Background: a rehabilitation glove is pulled snug by a strap that starts in the web between thumb and index and hooks onto a loop-faced palm.

Requirements, with the datum where the strap leaves the web onto the palm:
- At the web it has a gap 6 mm wide. There it turns through 90° and runs on about 25 mm to be sewn to the cloth at the knuckles, 3 mm nearer the thumb than where it turns.
- On the palm it carries a hook patch of 26 x 15 mm, centred 42 mm from the datum toward the wrist and 10.5 mm to the index's side of the web.
- The palm has room for a strap 80 mm long and 35 mm wide.
- A helper closes it with a pull of about 10 N and must find and peel its end with two fingers.
- It lies on skin at the web, so no hard edges.
- 20,000 a year.

Two widths are wanted here: narrow in the web, broad on the palm. The strap is die-cut from 1.5 mm jersey on neoprene, which is soft at a cut edge and bends round the web without a hinge.

The root is 5 mm wide, inside the 6 mm gap. A 10 N pull gives 10 / (5 x 1.5) = 1.3 MPa there, carried mostly by the jersey. It curves at an 8 mm radius, then runs 26 mm to its seam.

Over 12 mm the root slants sideways by 10.5 mm and widens to 29 mm, so the broad part lies in line with its patch. The shoulders are rounded at 6 mm.

The palm part is 69 mm long. The patch ends at 42 + 13 = 55 mm, which leaves 14 mm of free, round end to pinch. At the sides 7 mm of cloth covers the hooks and keeps them off the skin.

CAD program (FreeCAD, mm):

```python
"""Wide tab.

The origin lies on the outer face in line with the hook patch, 10.5 mm to the index's side of where the strap leaves the web.
X points toward the fingers, Y to the index's side, Z off the palm.
"""

import math
import FreeCAD as App
import Part
from FreeCAD import Vector

BLUE = 1.5
TAB_ROOT_W = 5
TAB_TAPER = 12
TAB_SHOULDER_R = 6
length, width = 69, 29
reach, aside, radius, angle, tail, rise = 0, 10.5, 8, 90, 26, 3

half, narrow, shoulder = width / 2, TAB_ROOT_W / 2, reach - TAB_TAPER


def spot(angle, depth):
    """The point at that angle of the root's curve, so deep under its outer face."""
    a, r = math.radians(angle), radius - depth
    return Vector(reach + r * math.sin(a), -aside - narrow, r * math.cos(a) - radius)


# Flat tab with a round end
start, end = Vector(half - length, half, -BLUE), Vector(half - length, -half, -BLUE)
arc = Part.Arc(start, Vector(-length, 0, -BLUE), end).toShape()
sides = Part.makePolygon([
    end,
    Vector(shoulder, -half, -BLUE),
    Vector(reach, -aside - narrow, -BLUE),
    Vector(reach, -aside + narrow, -BLUE),
    Vector(shoulder, half, -BLUE),
    start,
])
tab = Part.Face(Part.Wire([arc] + sides.Edges)).extrude(Vector(0, 0, BLUE))
shoulders = [e for e in tab.Edges
             if all(abs(v.X - shoulder) < 1e-4 for v in e.Vertexes)
             and abs(e.BoundBox.ZLength - BLUE) < 1e-3
             and e.BoundBox.YLength < 1e-3]
tab = tab.makeFillet(TAB_SHOULDER_R, shoulders)

# Root's curve, from flat to straight down
curve = Part.Face(Part.Wire([
    Part.Arc(spot(0, 0), spot(angle / 2, 0), spot(angle, 0)).toShape(),
    Part.LineSegment(spot(angle, 0), spot(angle, BLUE)).toShape(),
    Part.Arc(spot(angle, BLUE), spot(angle / 2, BLUE), spot(0, BLUE)).toShape(),
    Part.LineSegment(spot(0, BLUE), spot(0, 0)).toShape(),
])).extrude(Vector(0, TAB_ROOT_W, 0))

# Tail, where the tab's root leaves its curve
x = reach + radius - BLUE
strip = Part.Face(Part.makePolygon([
    Vector(x, -aside - narrow, -radius),
    Vector(x, -aside - narrow - rise, -radius - tail),
    Vector(x, -aside + narrow - rise, -radius - tail),
    Vector(x, -aside + narrow, -radius),
    Vector(x, -aside - narrow, -radius),
])).extrude(Vector(BLUE, 0, 0))

result = tab.multiFuse([curve, strip]).removeSplitter()
Part.show(result)
```
